Keeps spray out of a scooter's electronics, between the chassis and the cover under it. Origin midway between the wheels, x forward, y left, in mm.

- Chassis: flat sealing face, bounded by x −124.5 at the rear, y ±176 at the ends and, in front, an arc of 1,180 radius through (97.5,0); corners of 12 radius. A wall rises 3.8 inside this edge.
- Cover: its rim, 2.5 wide, starts 0.1 inside the same edge. Screwed home on hard stops, it leaves a gap of 2.
- In front a foam collar, 79 wide until the cover squeezes it to 77 at the rim, and filling x 88 to 98, interrupts the seal; the gasket must meet its sides.
- The cover comes off for service, and the gasket should stay on the chassis.
- 20,000 a year.

The hard stops leave 2 mm, so soft closed-cell foam 3 mm thick is squeezed by a third. That closes over unevenness in the casting and the moulding without loading the screws much.

The strip is 3.5 mm wide. It covers the whole 2.5 mm rim with 0.9 mm to spare inside, and stays 0.3 mm clear of the chassis's wall. It follows the chassis's outline, with corners of 12 mm outside and 8.5 mm inside.

It is cut in one piece from sheet. That wastes the middle, but strips laid end to end would add joints at the corners, where spray gets in. The only opening is in front, for the collar. At 79 mm, the width of the free collar, the ends would only touch the collar's sides, and a cutting error of half a millimetre or the cover's squeeze on the collar would let spray through. So the opening is 75 mm wide: each end presses 2 mm into the free collar and, once the cover squeezes that to 77 mm, still 1 mm at the rim, which is more than the cutting error. Adhesive holds it to the chassis when the cover comes off.

The model, in OpenSCAD:

```openscad
// Cover gasket. Keeps spray out; its ends press into the foam collar in front. z runs up from its face on the cover.

$fn = 96;

deck_rear = -129;
deck_front = 102;
deck_shoulder = [89, 175];
chassis_half = 176;
chassis_inset = 4.5;
gasket_t = 3;
nose_notch_r = 37.5;
eps = 0.01;

// The deck's outline: straight at the rear, bowed in front.
module deck_plan(inset, half, corner_r = 0) {
    sag = deck_front - deck_shoulder[0];
    bow_r = (pow(deck_shoulder[1], 2) + pow(sag, 2)) / (2 * sag);
    offset(r = corner_r) offset(delta = -corner_r)
        intersection() {
            translate([deck_front - bow_r, 0])
                circle(r = bow_r - inset, $fn = 1440);
            translate([deck_rear + inset, -half])
                square([deck_front - deck_rear, 2 * half]);
        }
}

// The chassis's outline, set in all round.
module chassis_plan(inset) {
    deck_plan(chassis_inset + inset, chassis_half - inset, max(12 - inset, 3));
}

difference() {
    linear_extrude(gasket_t)
        chassis_plan(0);
    translate([0, 0, -eps])
        linear_extrude(gasket_t + 2 * eps)
            chassis_plan(3.5);
    translate([deck_front, 0, 0])
        cube([40, 2 * nose_notch_r, 10], center = true);  // each end presses 2 into the free collar
}
```
